A guide robot's domed upper body shell, 3 mm thick, stands on a flat deck. Design the piece that carries the shell's front and holds the lower edge of the lid above it.

Measure from the deck's top, at the middle of a line through two M4 threads 140 mm apart. The deck ends 17 mm ahead of that line. At deck height the shell's inside lies 91 mm ahead, on the centre line; the seam with the lid runs 22 mm higher.

The lid brings two 8 × 3 mm magnets on its underside. Their faces must be met 33 mm ahead, 60 mm up and 95 mm to each side, tilted forward 54° from level and turned 23° outward.

Somebody may lean on the shell's front with 200 N. We need ten a year, for indoor use.

The piece has to follow a double-curved shell and also sit flat on a deck, ten times a year. Sintered PA12 does both without a tool.

A band 12 mm high, from 10 below the deck's top to 2 above it, is bonded to the shell. Above the band the lining steps back to 6.2 mm under the skin, which leaves room for the lid and its magnets. There it is 4.5 mm thick, so a 3 mm magnet pocket keeps a floor of about 1.6.

The shell lies 75 mm beyond the deck's edge, so the lean asks 200 × 75 = 15 N m. Two 4 mm ribs, 83 mm high at that edge, see 15,000/9,200 = 1.6 MPa. A 6 mm sole takes the screws, which pull with 15,000/17/2 = 440 N each.

The part in CadQuery (millimetres):

```python
"""Front ledge.

The origin is on the floor under the middle of the wheels' axle; +x is the robot's rear and z points up. The brief's datum lies at (-285, 0, 414).
"""

import math
import cadquery as cq

SIDES = (-1, 1)
FRONT, REAR = -1, 1
CLEAR = {3: 3.4, 4: 4.5, 5: 5.5, 6: 6.6, 8: 9}  # clearance holes, ISO 273 medium
TYRE_R = 240
AXLE_Z = TYRE_R
NOSE, TAIL, BODY_HALF_H, BODY_HALF_W, BODY_TAPER = -416, 396, 378, 329, 0.24
WALL = 3
GLUE = 0.1
LID = {FRONT: ((-32, 106), (-128, 204), (-334, 127), -368), REAR: ((149, 98), (210, 146), (294, 105), 323)}  # three corners, and x of the lower edge's middle
MAGNET_D, MAGNET_T = 8, 3  # a fingertip under a lid's upper edge peels it off
LAND, LAND_T = WALL + MAGNET_T + 0.2, 4.5  # what carries the lids lies this far under the skin
LEDGE_MAGNETS = {FRONT: (-318, 95), REAR: (284, 70)}
LEDGE_FOOT = {FRONT: (-285, 70), REAR: (255, 60)}
LEDGE_BOND = (-10, 2)  # heights, from the deck's top, between which a ledge is bonded to the shell
CHASSIS_TOP = 336
LID_T = 3
DECK_T = 5
POST_H = 70  # height of the posts that carry the deck above the chassis lid
LID_TOP = CHASSIS_TOP + LID_T
DECK_Z = LID_TOP + POST_H
DECK_TOP = DECK_Z + DECK_T


def under_skin(x, y, z):
    """How far a point lies inside the body's skin, and the skin's normal there."""
    a = (TAIL - NOSE) / 2
    u, v, w = (x - (TAIL + NOSE) / 2) / a, y / BODY_HALF_W, (z - AXLE_Z) / BODY_HALF_H
    normal = ((BODY_TAPER + 2 * u - 3 * BODY_TAPER * u * u) / a, 2 * v / BODY_HALF_W, 2 * w / BODY_HALF_H)
    return ((1 - u * u) * (1 - BODY_TAPER * u) - v * v - w * w) / math.hypot(*normal), normal


def skin_point(start, way, inset):
    """Where a line from inside the body meets the surface that lies inset under the skin."""
    near, far = 0, 470
    for _ in range(36):
        step = (near + far) / 2
        point = tuple(s + step * w for s, w in zip(start, way))
        near, far = (step, far) if under_skin(*point)[0] > inset else (near, step)
    return point


def egg(inset=0):
    """The body between the wheels, lofted through seventeen side sections."""
    sections = []
    for k in range(-8, 9):
        middle = (-40, BODY_HALF_W * math.sin(math.radians(7.5 * k)), AXLE_Z)
        points = [
            cq.Vector(*skin_point(middle, (math.sin(a * math.pi / 12), 0, -math.cos(a * math.pi / 12)), inset))
            for a in range(24)
        ]
        edge = cq.Edge.makeSpline(points, periodic=True, parameters=list(range(25)))
        sections.append(cq.Wire.assembleEdges([edge]))
    return cq.Solid.makeLoft(sections)


def magnet_seat(x, y):
    """The plane in which a lid's magnet meets the one under it; z points out of the body."""
    point = skin_point((x, y, AXLE_Z), (0, 0, 1), WALL + GLUE + MAGNET_T)
    return cq.Plane(origin=point, normal=under_skin(*point)[1])


end = FRONT

# Bonded under a lid's lower seam, it carries the lid's magnets and stands the upper shell on the deck
half = LID[end][2][1] - 5
foot_x, foot_y = LEDGE_FOOT[end]
magnet_x, magnet_y = LEDGE_MAGNETS[end]
bond_from, bond_to = (DECK_TOP + z for z in LEDGE_BOND)

# above the bond it steps back for the lid's magnets
room = (
    cq.Workplane("XY", origin=(0, 0, bond_to))
    .rect(900, 700)
    .extrude(150)
    .cut(egg(LAND))
)

lining = (
    cq.Workplane("XY", origin=(magnet_x + end * 50, 0, bond_from))
    .rect(122, 2 * half)
    .extrude(150)
    .cut(egg(LAND + LAND_T))
)
sole = (
    cq.Workplane("XY", origin=(foot_x + end * 55, 0, DECK_TOP))
    .rect(134, 2 * foot_y + 30)
    .extrude(6)
)
part = lining.union(sole)
for side in SIDES:  # ribs
    rib = (
        cq.Workplane("XZ", origin=(0, side * (foot_y - 18), 0))
        .polyline([
            (foot_x - end * 8, DECK_TOP),
            (foot_x + end * 120, DECK_TOP),
            (magnet_x - end * 8, DECK_TOP + 110),
        ])
        .close()
        .extrude(2, both=True)
    )
    part = part.union(rib)

part = part.intersect(egg(WALL + GLUE)).cut(room)

for side in SIDES:
    magnet = (
        cq.Workplane(magnet_seat(magnet_x, side * magnet_y))
        .circle(MAGNET_D / 2 + GLUE)
        .extrude(MAGNET_T, both=True)
    )
    part = part.cut(magnet)

screws = (
    cq.Workplane("XY", origin=(0, 0, DECK_TOP))
    .pushPoints([(foot_x, side * foot_y) for side in SIDES])
    .circle(CLEAR[4] / 2)
    .extrude(7, both=True)
)

result = part.cut(screws)
```
